- Closes the battery opening in the side wall of a portable radio relay box, and is opened to change the pack.
- Datum, mm: outer face, middle of the opening, underside of the box.
- Opening: 93 wide, full height of the box, 26. The seat is 2.4 deep.
- Lid: 2 thick, its underside at 24, its edge 1.45 behind the outer face.
- Threads: two M2 inserts, at 30.5 to one side and 34.5 to the other, 7 up. Screw heads 4 across, 1.6 high.
- Pack: 155 g, pressed on the door's inside by a soft pad with 4 N, centred 12 up. Knocks of 10 g add 15 N.
- Carried in a car and used outdoors, to 35 °C.
- 300 a year.

The door is a missing length of wall, so it copies the wall: 92.4 mm wide for 0.3 mm of play at each end, and 2.4 mm thick to lie flush. It is printed solid in PETG with the outer face on the bed, which makes that face flat.

Up to 24 mm it has full thickness. Above that, only a 1.1 mm lip goes on to 26 mm and covers the lid's edge with 0.35 mm to spare.

The pack can push with 19 N. Across the 65 mm between the screws that is 19 x 65 / 4 = 309 N mm on a 24 x 2.4 mm section, or 13 MPa, well within PETG's strength. The push comes 5 mm above the screws, so the door's foot bears on the box and each screw pulls about 16 N.

The 2.4 mm screw holes have 4.6 mm recesses, 1 mm deep, which sink most of each head. A small round mark is set into the face.

The part in build123d (millimetres):

```python
"""Battery door. A length of the left wall; outer face on z = 0, X along the wall from its middle, Y up."""

from build123d import *

LINE_DEPTH = 0.6
BOARD_HOLE = 2.4
BOX = (204, 161, 26)
BOX_RIM = 1.1
LID_T = 2
DOOR_Y = (58, 151)
DOOR_T = 2.4
DOOR_SCREWS = (74, 139)
DOOR_SCREW_Z = 7
DOOR_MARK = (74, 13.5, 2.5)                  # y, z, diameter
LOW = (Align.CENTER, Align.CENTER, Align.MIN)
LID_Z = BOX[2] - LID_T

with BuildPart() as door:
    Box(DOOR_Y[1] - DOOR_Y[0] - 0.6, LID_Z, DOOR_T, align=(Align.CENTER, Align.MIN, Align.MIN))
    Box(DOOR_Y[1] - DOOR_Y[0] - 0.6, BOX[2], BOX_RIM, align=(Align.CENTER, Align.MIN, Align.MIN))
    with Locations(*((y - sum(DOOR_Y) / 2, DOOR_SCREW_Z) for y in DOOR_SCREWS)):
        Cylinder(BOARD_HOLE / 2, DOOR_T, align=LOW, mode=Mode.SUBTRACT)
        Cylinder(2.3, 1, align=LOW, mode=Mode.SUBTRACT)
    with Locations((DOOR_MARK[0] - sum(DOOR_Y) / 2, DOOR_MARK[1])):
        Cylinder(DOOR_MARK[2] / 2, LINE_DEPTH, align=LOW, mode=Mode.SUBTRACT)

result = door.part
```
